We need the middle piece of a tie rod that keeps a robot's wrist level. The rod has a cast eye at each end, and its bearing centres must be 1,350 mm apart.

Measured from each bearing centre, the eye has a round socket of 50.2 mm bore, with its floor at 165 mm and its mouth at 240 mm. A 12 mm spring pin crosses socket and rod at 205 mm and carries the load; adhesive only takes up the play. The two eyes' bearing axes are parallel.

At worst the rod pulls with 10 kN; allow for the same in push when the arm brakes. It moves with the arm, so keep it light. It gets hosed down at times. One per robot, 300 robots a year.

The sockets set the outside at 50 mm and the length at 1,350 − 2 × 165 = 1,020 mm. What's left to choose is the wall and the steel.

I take S355 precision tube with a 5 mm wall. Across a pin hole it keeps 587 mm², so 10 kN gives 17 MPa. The tighter spot is the pin's bearing on the wall: 10,000 / (2 × 5 × 12) = 83 MPa, which S355 takes with room for reversals. In push it would buckle only at about 200 kN, so solid bar would add mass for nothing.

The tube is sawn to length and cross-drilled in a jig. The jig matters more than the saw: the two 12 mm holes, 940 mm apart and parallel, set the distance between the eyes. Then it is painted, except for the last 75 mm at each end: the sockets leave only 0.1 mm all round, and the adhesive needs bare steel. Once the eyes are pinned on, the open ends of the spring pins are filled with sealant. Otherwise hose water gets in through their slots and stands in the tube, which is bare inside.

The part in CadQuery (millimetres):

```python
"""Upper tie tube."""

import cadquery as cq

UPPER_ARM = 1350

TIE_D = 50
TIE_WALL = 5
SOCKET_D = 68
SOCKET_END = 240
SOCKET_DEPTH = 75
CROSS_PIN_Z = 205
CROSS_PIN_HOLE_D = 12
centres = UPPER_ARM

tube = (
    cq.Workplane("XY", origin=(0, 0, SOCKET_END - SOCKET_DEPTH))
    .circle(TIE_D / 2)
    .circle(TIE_D / 2 - TIE_WALL)
    .extrude(centres - 2 * (SOCKET_END - SOCKET_DEPTH))
)
cross_pins = (
    cq.Workplane("XZ")
    .pushPoints([(0, CROSS_PIN_Z), (0, centres - CROSS_PIN_Z)])
    .circle(CROSS_PIN_HOLE_D / 2)
    .extrude(SOCKET_D / 2, both=True)
)

result = tube.cut(cross_pins)
```
